A 6 mm spray tube and a 4 mm electric lead leave the side of a robot's scrubbing head through one round hole, and this part guides them and closes the hole against spray. The hole is 14.3 mm in diameter, passes through a wall 4 to 5 mm thick with free room behind it, and opens in the middle of a flat round boss 22 mm across; tube and lead run straight through, side by side, and are potted in place once the head is assembled. The head is shaken by its brush and washed with disinfectant, and 100 are needed a year.

Tube and lead together need 10 mm of width and the plug can be 14 mm, so both fit side by side with a little to spare. I set the two holes, of 6.4 and 4.4 mm, 6.2 mm apart, off centre by 2.6 and 3.6 mm. That leaves 0.8 mm between them and 1.2 mm to the outside.

A thin web like that, in an odd shape, is simple for sintered PA12 and needs no tool at 100 a year. Sintered holes scatter by about 0.2 mm, though, and tend to come out tight. At 6 and 4 mm, the bare size of tube and lead, they might not let these through, and the potting compound would have no gap to fill. So each hole is 0.4 mm wider than what passes through it, which gives the compound 0.2 mm all round.

The plug is 6 mm long, so it reaches right through the wall, with 0.15 mm all round for adhesive. A flange 17 mm across and 2 mm thick stops it on the boss and covers the glue line. Through plug and flange, tube and lead are held over 8 mm, which keeps the brush's vibration from working at the seal.

The part in OpenSCAD (millimetres):

```openscad
// Outlet bush.

$fn = 96;

INLET_D = 14;
SPRAY_TUBE = 6;
TUBE_Y = -2.6;
LEAD_Y = 3.6;
POTTING_GAP = 0.2;  // all round tube and lead, for the compound and the scatter of sintered holes
eps = 0.2;

module bush() {
    difference() {
        rotate_extrude()
            polygon([
                [0, -6],
                [INLET_D / 2, -6],
                [INLET_D / 2, 0],
                [INLET_D / 2 + 1.5, 0],
                [INLET_D / 2 + 1.5, 2],
                [0, 2]
            ]);
        for (hole = [[TUBE_Y, SPRAY_TUBE], [LEAD_Y, 4]])
            translate([hole[0], 0, -6 - eps])
                cylinder(d = hole[1] + 2 * POTTING_GAP, h = 8 + 2 * eps);
    }
}

bush();
```
